We need a bracket that ties a plastic cabinet shell to its steel stand, one at the front of each side.

It is welded to the outer face of the stand's side rail, a 40 mm square steel tube. A polypropylene ledge on the shell, 40 mm wide, rests on the bracket level with the rail's top. An M8 bolt comes up from below into the ledge, 25 mm out from the rail's face and 35 mm behind the ledge's front end. Its washer is 21 mm across.

The shell's four bolts lie 1100 mm apart across the cabinet and 520 mm along it. The shell grows 0.15 mm per metre and kelvin, the steel 0.012. It is bolted down near 20 °C and works from 5 to 40 °C, among acid fumes. Hose pulls put up to 60 N upward and 105 N sideways on each bolt. Quantity: 120 a year.

Heat decides the hole. Over 20 K a bolt moves 550 x 0.138 x 20 / 1000 = 1.5 mm across the cabinet and 0.7 mm along it, 1.7 mm together. A 13 mm hole gives the M8 bolt 2.5 mm each way. The usual 9 mm hole would give 0.5 mm, and the bolts would then strain the ledge. The 21 mm washer still covers the hole with the bolt right at its edge.

The bracket is sawn from 40 x 40 x 4 mm steel angle. One leg covers the rail's full height for welding, and the other carries the ledge over its full width. The upward load bends that leg by 60 x 21 = 1260 N mm, or about 7 MPa over the 65 mm length.

With the hole in the middle of that length, one piece serves left and right. The bracket ends 2.5 mm behind the ledge's front end. It is powder-coated with the welded stand.

The model, in build123d:

```python
"""Front angle, drawn upside down: the ledge rests on the face at z = 0, and the face at x = 0 is welded to the rail."""

from build123d import *

ANGLE = 40
ANGLE_T = 4
FRONT_ANGLE_L = 65
LEDGE_BOLT_OUT = 25
LEDGE_HOLE = 13
FRONT_ANGLE_HOLES = [0]
CUT = Mode.SUBTRACT
HERE = ((0, 0),)


def rod(d, start, end, at=HERE, mode=Mode.ADD, plane=Plane.XY):
    """Round bosses or holes between two heights over a plane."""
    with BuildSketch(plane.offset(start)) as section:
        with Locations(*at):
            Circle(d / 2)
    extrude(section.sketch, end - start, dir=plane.z_dir, mode=mode)


def slab(w, h, start, end, at=HERE, r=0, mode=Mode.ADD, plane=Plane.XY):
    """Rectangular pads or pockets with corner radius r."""
    with BuildSketch(plane.offset(start)) as section:
        with Locations(*at):
            RectangleRounded(w, h, r) if r else Rectangle(w, h)
    extrude(section.sketch, end - start, dir=plane.z_dir, mode=mode)


length = FRONT_ANGLE_L
hole_y = FRONT_ANGLE_HOLES

with BuildPart() as angle:
    slab(ANGLE, length, 0, ANGLE_T, [(ANGLE / 2, 0)])
    slab(ANGLE_T, length, 0, ANGLE, [(ANGLE_T / 2, 0)])
    rod(LEDGE_HOLE, 0, ANGLE_T, [(LEDGE_BOLT_OUT, y) for y in hole_y], CUT)  # wide, for the shell's growth

result = angle.part
```
